- Holds a motor and one end of each gear shaft in a toy robot's boot.
- Datum (mm): gear-side face, at the wheel's axle; y toward the motor, heights toward the gears.
- Motor, on the other side: 20.1 across, 15.1 over flats, front boss 6.15 × 1.7, at y = 35.25; 1.2 mN m. A boss in the boot, 0.3 behind its tail, keeps it from sliding out.
- Still shafts, 2 × 14, at y = 27, 18, 9; their gears begin 2.2, 4.8 and 7.4 up. Wheels are 13.2 over the teeth.
- Axle: 2, at y = 0, about 150 rpm; its gear begins 7.4 up.
- Lid: 16.4 wide with round ends, centred on y = 0 and 40.45; screws 2.3 × 8 at (±9.5, 13.5) and (0, 49.55), from the motor's side.
- Road wheel's hub turns 1.8 below the datum face.
- Tooth load: 4.6 N at most.
- 300,000 a year, two a robot.

Five axes must keep their spacing, and one moulding sets them all. Loads are a few newtons and only the axle turns in the part, slowly, so greased ABS will do.

The plate is 1.4 mm thick, which leaves 0.4 mm to the road wheel's hub. Each shaft stands in a boss that ends 0.2 mm below its gear, so the bosses also set the gears' heights: 2.0, 4.6 and 7.2 mm. They are 4.1 mm across at the top. A neighbouring gear's teeth pass 0.35 mm away, so they can't be much stouter. The still shafts' holes end at the plate; the axle's goes through.

On the other side a cradle 10 mm deep takes the motor with 0.2 mm of play. Its flats keep the motor from turning, and a 6.3 mm hole centres the front boss. Three ears outside the gears take the lid's screws. Bosses point one way and the cradle the other, so a two-part mould forms both.

The part in CadQuery (millimetres):

```python
"""Gearbox base."""

import math
import cadquery as cq


def slope(degrees):
    return math.tan(math.radians(degrees))


def both(*places):
    return tuple((s * x, y) for x, y in places for s in (1, -1))


RIB_DRAFT = 0.6
LEAD_IN = 0.3
GAUGE_DEEP = 4.5  # where a drafted hole has its size
CLEAR_D = 2.6
BOSS_D = 4.8
FIT = 0.1  # a side, where one moulding locates in another
PLAY = 0.2  # in running fits
MODULE = 0.5
MOTOR_TEETH, PINION_TEETH, WHEEL_TEETH = 8, 11, 25
STAGE = MODULE * (PINION_TEETH + WHEEL_TEETH) / 2
SHAFTS_Y = (3 * STAGE, 2 * STAGE, STAGE)
MOTOR_Y = SHAFTS_Y[0] + MODULE * (MOTOR_TEETH + WHEEL_TEETH) / 2
GEAR_W, PINION_W, GEAR_STEP, FIRST_GEAR_Z = 2, 3, 2.6, 2.2
SHAFT_SEAT = 2.06
GEAR_BOSS_D = 4.1
BOX_WALL = 1.4
BOX_R = 8.2
BOX_TOP = MOTOR_Y + 5.2
BOX_SCREWS = (*both((BOX_R + 1.3, 1.5 * STAGE)), (0, BOX_TOP + BOX_R + 0.9))
CRADLE_H = 10
AXLE_BORE = 2.2
AXLE_GEAR_Z = FIRST_GEAR_Z + 3 * GEAR_STEP
MOTOR_D = 20.1
MOTOR_FLATS = 15.1
MOTOR_BOSS_D = 6.15


def turned(profile, at=(0, 0)):
    """A profile of (radius, z), revolved about an upright axis."""
    return cq.Workplane("XZ", origin=(*at, 0)).polyline(profile).close().revolve(360, (0, 0), (0, 1))


def tube(at, d, bore, base, top):
    """A boss whose free end lies at base. It thickens toward its root; its hole has draft and a lead-in."""
    way, high = math.copysign(1, top - base), abs(top - base)
    mouth, foot = (bore / 2 + (GAUGE_DEEP - z) * slope(RIB_DRAFT) for z in (LEAD_IN, high))
    return turned([(mouth + LEAD_IN, base), (d / 2, base), (d / 2 + high * slope(RIB_DRAFT), top), (foot, top), (mouth, base + LEAD_IN * way)], at)


def bore(at, d, low, high, lead=LEAD_IN):
    """A through hole with a lead-in at both ends."""
    return turned([(0, low), (d / 2 + lead, low), (d / 2, low + lead), (d / 2, high - lead), (d / 2 + lead, high), (0, high)], at)


def gear_seats():
    """Each shaft's y, with the two ends of the gear on it."""
    seats = [(y, z := FIRST_GEAR_Z + k * GEAR_STEP, z + GEAR_W + PINION_W) for k, y in enumerate(SHAFTS_Y)]
    return [*seats, (0, AXLE_GEAR_Z - GEAR_STEP, AXLE_GEAR_Z + GEAR_W)]


def motor_outline(grow):
    return cq.Sketch().circle(MOTOR_D / 2 + grow).rect(MOTOR_FLATS + 2 * grow, 2 * MOTOR_D, mode="i")


def motor_block(grow, z, height, taper=0):
    return cq.Workplane("XY", origin=(0, MOTOR_Y, z)).placeSketch(motor_outline(grow)).extrude(height, taper=taper)


base = (
    cq.Workplane("XY")
    .moveTo(0, BOX_TOP / 2)
    .slot2D(BOX_TOP + 2 * BOX_R, 2 * BOX_R, 90)
    .extrude(-BOX_WALL)
    .pushPoints(BOX_SCREWS)
    .circle(BOSS_D / 2 + 0.3)
    .extrude(-BOX_WALL)
    .union(motor_block(BOX_WALL + PLAY, 0, -BOX_WALL))
    .union(motor_block(BOX_WALL + PLAY, -BOX_WALL, -CRADLE_H, RIB_DRAFT))
    .cut(motor_block(PLAY, -BOX_WALL - CRADLE_H, CRADLE_H, RIB_DRAFT))
)
for y, low, _ in gear_seats():
    base = base.union(tube((0, y), GEAR_BOSS_D, SHAFT_SEAT if y else AXLE_BORE, low - PLAY, 0))

axle_hole = cq.Workplane("XY").circle(AXLE_BORE / 2).extrude(-BOX_WALL)
screw_holes = cq.Workplane("XY").pushPoints(BOX_SCREWS).circle(CLEAR_D / 2).extrude(-BOX_WALL)
base = (
    base.cut(axle_hole)
    .cut(bore((0, MOTOR_Y), MOTOR_BOSS_D + 1.5 * FIT, -BOX_WALL, 0))
    .cut(screw_holes)
)

result = base
```
